A rack frame's cover slides in from the front. Its 1 mm tail must enter the gap under a lip on the rear wall, even when it sags. This part guides the tail from below, at the middle of the wall.

Datum: the wall's inner face, and the underside of the tail in its right position.
- The tail stops 1 mm ahead of the wall. It may arrive 2 mm low.
- The lip's front edge is 12 mm ahead of the wall.
- The wall has two round pegs, 3 mm across and 0.5 mm high, 9 mm either side of the middle and 13.6 mm below the datum.
- Load: at most the cover's weight, 12 N.
- Leave at least 0.4 mm, after painting, under a tail that runs true.
- 3,000 a year, painted together with the wall.

The job needs a shelf with a lead-in, fixed to a steel wall before painting. A strip of 1 mm steel DC01, laser cut and folded twice, does it and can be spot-welded.

The shelf is 26 mm wide and reaches 14 mm from the wall, 2 mm further than the lip, so the tail meets it first. Its front 5 mm slope down at 20 degrees, a drop of 1.8 mm. With the 0.6 mm gap below a true tail, the ramp catches one that is 2 mm low.

The leg is 18 mm long. Two 3.2 mm holes in it drop over the wall's pegs, so the shelf sits at the right height without a jig, and flat metal remains round them for the electrodes. With 12 N on the front edge, the bend sees 12 × 13 / 4.33 = 36 MPa. The front corners are rounded to 3 mm.

The model, in CadQuery:

```python
"""Tongue rest. A shelf under the middle of the rear lip: the cover's tongue enters between them.

The origin is on the wall's inner face, at the shelf's top: 0.6 mm below the underside of a true tail.
"""

from math import cos, radians, sin, tan
import cadquery as cq

T = 1
CORNER = 3
REST_W, REST_L = 26, 14
REST_H, RAMP_L, RAMP = 18, 5, 20  # its leg, and the lead-in that lifts a sagging tongue
PEG_HOLE = 3.2
PEG_X = 9
PEG_DROP = 13

m = T / 2
slope = radians(RAMP)
tip_y, tip_z = -REST_L, -m - RAMP_L * tan(slope)  # middle of the ramp's end
bend_y = RAMP_L - REST_L + 1.5 * T * tan(slope / 2)  # where the ramp's bend meets the flat

# The section of the folded sheet: its bends have radius T inside and 2 * T outside
rest = (
    cq.Workplane("YZ", origin=(-REST_W / 2, 0, 0))
    .moveTo(tip_y - m * sin(slope), tip_z + m * cos(slope))
    .lineTo(bend_y - 2 * T * sin(slope), -2 * T + 2 * T * cos(slope))
    .tangentArcPoint((bend_y, 0), relative=False)
    .lineTo(-2 * T, 0)
    .tangentArcPoint((0, -2 * T), relative=False)
    .lineTo(0, -REST_H)
    .lineTo(-T, -REST_H)
    .lineTo(-T, -2 * T)
    .tangentArcPoint((-2 * T, -T), relative=False)
    .lineTo(bend_y, -T)
    .tangentArcPoint((bend_y - T * sin(slope), -2 * T + T * cos(slope)), relative=False)
    .lineTo(tip_y + m * sin(slope), tip_z - m * cos(slope))
    .close()
    .extrude(REST_W)
)

# the two corners of the ramp's end
rest = rest.edges(
    cq.selectors.BoxSelector(
        (-REST_W, tip_y - 0.1, tip_z - 0.1),
        (REST_W, tip_y + 0.1, tip_z + 0.1),
    )
).fillet(CORNER)

pegs = (
    cq.Workplane("XZ")
    .center(0, -PEG_DROP)
    .rarray(2 * PEG_X, 1, 2, 1)
    .circle(PEG_HOLE / 2)
    .extrude(T)
)

result = rest.cut(pegs)
```
